One side of a robot's reach carriage, which carries the main arm's foot pin along a horizontal rail. Positions are from that pin's axis, forward and up.

- Pin: 40 mm, with an end washer 52 x 8 on the outer side. It brings 10 kN down and 14 kN fore and aft.
- Two rail blocks, 70 mm high with 80 mm long bodies, at -40 and +85, 75 below the pin. Each has four M8 threads at 50 x 50. Their faces, with a 3 mm shim, lie 18 mm outside this part's inner face.
- A 25 mm rod pin at (-170, 75), with 20 mm of grip from the inner face: 16 kN.
- An M12 switch at (47, 50).
- A cross plate is welded along the lower edge, at -122, from -85 to +55.
- A cable chain's tow angle, 40 mm wide, and a harness clip sit on the outer face.
- Inner face fixed by the pivot's spacer; a chain bracket passes 29 mm outside it.
- 200 a year.

One plate joins all these points, so it's laser-cut from 25 mm S355, welded to the cross plate, and only then milled and bored. Welding would pull finished seats out of line.

The blocks lie in a groove 7 deep, 0.3 wider than they are. Its upper shoulder rests on them, so the arm's weight doesn't hang on screw friction. With the shim in, 4 mm of shoulder bears on each 80 mm body. The rear block is nearer the pin and takes 85 / 125 of the weight: 6,800 / 320 = 21 MPa.

The pin's bore keeps a 12 mm land, loaded, less its 0.8 chamfer, with 17,200 / (40 x 11.2) = 38 MPa. The other 13 mm is a recess that sinks the end washer, out of the chain's way. A horn of 30 mm radius reaches back to the rod pin, where a 5 mm recess leaves the 20 mm grip: 16,000 / (25 x 20) = 32 MPa.

The tow angle sits in a groove 1 deep, which keeps it from turning on its two M5 screws.

The model, in CadQuery:

```python
"""Far wing, about the pin's axis: x forward, y up. z = 0 is the outer face, and z = 25 the inner one."""

import math
import cadquery as cq

PITCH = {3: 0.5, 4: 0.7, 5: 0.8, 6: 1, 8: 1.25, 10: 1.5, 12: 1.75, 16: 2}  # ISO 261 coarse
CLEAR = {3: 3.4, 4: 4.5, 5: 5.5, 6: 6.6, 8: 9, 10: 11, 12: 13.5, 16: 17.5}  # ISO 273 medium
LEAD_IN = 0.8
LIFT_X, REACH_Z = -300, 365  # in the robot's own axes; the pin's axis D runs at the height REACH_Z
REACH_NOW = 291
LOWER_CRANK = (-170, 75)


def toward(p, length, angle):
    return p[0] + length * math.cos(math.radians(angle)), p[1] + length * math.sin(math.radians(angle))


def bearing_of(p, q):
    return math.degrees(math.atan2(q[1] - p[1], q[0] - p[0]))


def plus(p, q):
    return p[0] + q[0], p[1] + q[1]


D = (LIFT_X + REACH_NOW, REACH_Z)


def grid_of(xs, ys):
    return [(x, y) for x in xs for y in ys]


def both(value):
    return -value, value


RAIL_SEAT = 2
GUIDE_H = 55
BLOCK_W = 70
BLOCK_SCREWS = grid_of(both(25), both(25))
SEAT_ROOM = 0.3  # a groove is this much wider than its rail or block
CARRIAGE_T, BLOCK_SEAT, SHIM = 25, 7, 3  # the blocks' seats are milled after welding; the shims under the reach blocks are ground to suit the span between the rails
PLATE = 20
SIDE_Y = 204
REACH_RAIL_DROP = 75
REACH_BLOCKS = (-40, 85)
CLIP_SCREW = {6: 11.5, 8: 12.5, 20: 18}  # cable clips: from the cable to the screw
WING_Y = SIDE_Y + RAIL_SEAT - GUIDE_H - SHIM + BLOCK_SEAT
WING_IN, WING_X, WING_FOOT, WING_SEAT = WING_Y - CARRIAGE_T, (-85, 130), -122, BLOCK_W + SEAT_ROOM
WING_SEAT_Z = -REACH_RAIL_DROP - SEAT_ROOM / 2
PIN = 40
WASHER = 52
WASHER_T = 8
LINK_SENSOR, LINK_SENSOR_BOSS = toward((0, 0), 69, 47), 16  # the switch's place, and the radius of the plate's edge round it
ROD_BEARING = (25, 42, 20)
ROD_PIN_HEAD = 32
ROD_END = WING_IN + PLATE
CHAIN = (35, 23)
CHAIN_R = 48
CHAIN_PITCH = 30
CHAIN_LINKS = 13
CHAIN_X = -45
CHAIN_END = (40, 40)
CHAIN_END_LAP = 12
CHAIN_END_FLOOR = 3
CHAIN_PLAY = 0.5
TRAY_Z = 338
TOW = (30, 45)
TOW_GROOVE_R = 7
TOW_SCREWS = grid_of((-18, 2), (-20,))
CHAIN_SEAT, END_GROOVE, END_GROOVE_X = 1, CHAIN_END[0] + CHAIN_PLAY, CHAIN_END_LAP - CHAIN_END[0] / 2  # the tow angle's groove: its depth, width and middle
CHAIN_BEND = ((CHAIN_LINKS * CHAIN_PITCH - math.pi * CHAIN_R + CHAIN_X + D[0]) / 2, TRAY_Z + CHAIN[1] / 2 + CHAIN_R)
TOW_Z = CHAIN_BEND[1] + CHAIN_R - CHAIN[1] / 2 - CHAIN_END_FLOOR
HARNESS = 20
WING_CLIP = (plus(LOWER_CRANK, (55, 15)), 130)


def about(centre, points):
    return [plus(centre, p) for p in points]


def tangent(first, second):
    """The line from one circle (x, y, r) to the next that has both on its left."""
    normal = bearing_of(first, second) - math.degrees(math.acos((first[2] - second[2]) / math.dist(first[:2], second[:2])))
    return toward(first, first[2], normal), toward(second, second[2], normal)


def wrap(*circles):
    """The outline that runs anticlockwise round circles (x, y, r); r = 0 is a corner."""
    lines = [tangent(a, b) for a, b in zip(circles, circles[1:] + circles[:1])]
    shape = cq.Workplane("XY").moveTo(*lines[0][0])
    for (_, q), (r, _) in zip(lines, lines[1:] + lines[:1]):
        shape = shape.lineTo(*q)
        if math.dist(q, r) > 1e-6:
            shape = shape.tangentArcPoint(r, relative=False)
    return shape.close()


def drill(points, d, depth, z=0):
    """Cutters that run inward from the height z."""
    return cq.Workplane("XY", origin=(0, 0, z)).pushPoints(points).circle(d / 2).extrude(depth)


def tap(points, size, depth, z=0):
    return drill(points, size, depth, z).union(drill(points, size - PITCH[size], depth + 3 * PITCH[size], z))


def far_clip(p, heading):
    """The place of a harness clip's screw on the outer face; it lies below the harness."""
    return toward(p, CLIP_SCREW[HARNESS], (heading + 90) % 180 - 180)


WING_HOLES = [p for x in REACH_BLOCKS for p in about((x, -REACH_RAIL_DROP), BLOCK_SCREWS)]


def pin_seat(thickness=PLATE):
    """A pin's bore through a plate, with the recess for its end washer at the mouth."""
    floor = thickness - (PLATE - WASHER_T)
    return (
        cq.Workplane("XZ")
        .polyline([
            (0, 0),
            ((WASHER + 1) / 2, 0),
            ((WASHER + 1) / 2, floor),
            (PIN / 2 + LEAD_IN, floor),
            (PIN / 2, floor + LEAD_IN),
            (PIN / 2, thickness),
            (0, thickness),
        ])
        .close()
        .revolve(360, (0, 0), (0, 1))
    )


wing_seat = cq.Workplane("XY", origin=(0, WING_SEAT_Z, 0)).box(4 * WING_X[1], WING_SEAT, 2 * BLOCK_SEAT)

tow_groove = (
    cq.Workplane("XY", origin=(END_GROOVE_X, TOW_Z - REACH_Z - TOW[0] - TOW_GROOVE_R, 0))
    .box(END_GROOVE, 3 * TOW[0], CHAIN_SEAT, centered=(True, False, False))
    .edges("|Z")
    .fillet(TOW_GROOVE_R)
)

wing = (
    wrap(
        (WING_X[0], WING_FOOT, 0),
        (WING_X[1], WING_FOOT, 0),
        (WING_X[1] - 10, -25, 10),
        (*LINK_SENSOR, LINK_SENSOR_BOSS),
        (*LOWER_CRANK, 30),
        (WING_X[0] - 20, -30, -20),
    )
    .extrude(CARRIAGE_T)
    .cut(pin_seat(CARRIAGE_T))
    .cut(wing_seat)
    .cut(drill([LOWER_CRANK], ROD_BEARING[0], CARRIAGE_T))
    .cut(drill([LOWER_CRANK], ROD_PIN_HEAD + 2, WING_Y - ROD_END))
    .cut(drill([LINK_SENSOR], 12.5, CARRIAGE_T))
    .cut(drill(WING_HOLES, CLEAR[8], CARRIAGE_T))
    .cut(tow_groove)
    .cut(tap(about((0, TOW_Z - REACH_Z), TOW_SCREWS), 5, 10, CHAIN_SEAT))
    .cut(tap([far_clip(*WING_CLIP)], 5, 10))
)

result = wing
```
